Pin on which a wheel-carrying beam swings a few degrees between two chassis plates. Depths count inward from the outer plate's outer face.

- Plates at 0 to 8 mm and 95 to 103 mm, both reamed 25 H7 in one pass.
- Between them the beam's boss runs on two PTFE-lined bushes of 25 mm bore, 20 mm long, centred at depths 20 and 83.
- Worst load on one bush: 15 kN.
- The pin must go in and come out from outside; nobody can reach its inner end.
- A screwed cap covers it, with a pocket 33 x 27.2 mm whose floor lies 4.2 mm above the outer plate. The pin must not turn in the plates.
- Wet, gritty floors. The bushes get no grease.
- 900 a year.

Dry bushes want a hard, smooth shaft, so the pin is turned from C45, induction hardened and ground. One diameter, 24.97 mm, runs through both plates and both bushes and lets the pin slide in from one side. Bare steel would rust on wet floors, wear the bushes' lining and stick in the plates. So the pin is ground to 24.93 mm and gets 0.02 mm of hard chrome, polished; the 24.97 mm is measured over the chrome.

The loaded bush sits 16 mm from the middle of its plate: 15 kN x 16 mm over a section modulus of 1,534 mm³ gives 156 MPa.

The 32 mm head seats on the outer plate. It is 4 mm high, and two flats 27 mm apart fit the cap's pocket, so the cap alone keeps the pin in and stops it turning. No nut is needed inside. An M10 thread, 15 mm deep from the head's face, takes a screw to draw the pin. Under the head a 2 mm groove lets the grinding wheel run out. The tip ends 2 mm past the inner plate and has a 2 mm chamfer to find the bores.

The model, in CadQuery:

```python
"""Pivot pin. One diameter through outer plate, bushes and inner plate. Its head seats on the outer plate at z = 0, and depths run toward -z; with the cap off, a screw in the head draws it out."""

import cadquery as cq

HALF_W = 415
SKIN_T = 2
PLATE_T = 8
WALL_Y = 318
CHEEK_Y = HALF_W - SKIN_T
PIN_D = 25
PIN_HEAD = (32, 4, 27)
PIN_PULL = (10, 15)
PITCHES = {3: 0.5, 4: 0.7, 5: 0.8, 6: 1, 8: 1.25, 10: 1.5, 12: 1.75, 16: 2}


def tapped_blind(d, depth):
    """What a tap and its drill take out of a blind hole that opens at z = 0."""
    core, deep = (d - PITCHES[d]) / 2, depth + 3 * PITCHES[d]
    return (
        cq.Workplane("XZ")
        .polyline([(0, 0), (0, -deep - 0.36 * core), (core, -deep), (core, -depth), (d / 2, -depth), (d / 2, 0)])
        .close()
        .revolve(360, (0, 0, 0), (0, 1, 0))
    )


PIN_L, PIN_RELIEF_R, PIN_RELIEF_D = CHEEK_Y - WALL_Y + PLATE_T + 2, 1, 23

head_d, head_h, flats = PIN_HEAD
head = (
    cq.Workplane("XY")
    .circle(head_d / 2)
    .extrude(head_h)
    .intersect(cq.Workplane("XY").rect(2 * head_d, flats).extrude(head_h))
)
pin = (
    cq.Workplane("XY")
    .circle(PIN_D / 2 - 0.015)  # f7 over 0.02 of hard chrome; hardened and ground beneath
    .extrude(-PIN_L)
    .faces("<Z")
    .edges()
    .chamfer(2)
    .union(head)
)
relief = (  # relief for the grinding wheel
    cq.Workplane("XZ")
    .pushPoints([(head_d / 2, -PIN_RELIEF_R)])
    .slot2D(head_d - PIN_RELIEF_D, 2 * PIN_RELIEF_R)
    .revolve(360, (0, 0, 0), (0, 1, 0))
)
pin = pin.cut(relief).cut(tapped_blind(*PIN_PULL).translate((0, 0, head_h)))

result = pin
```
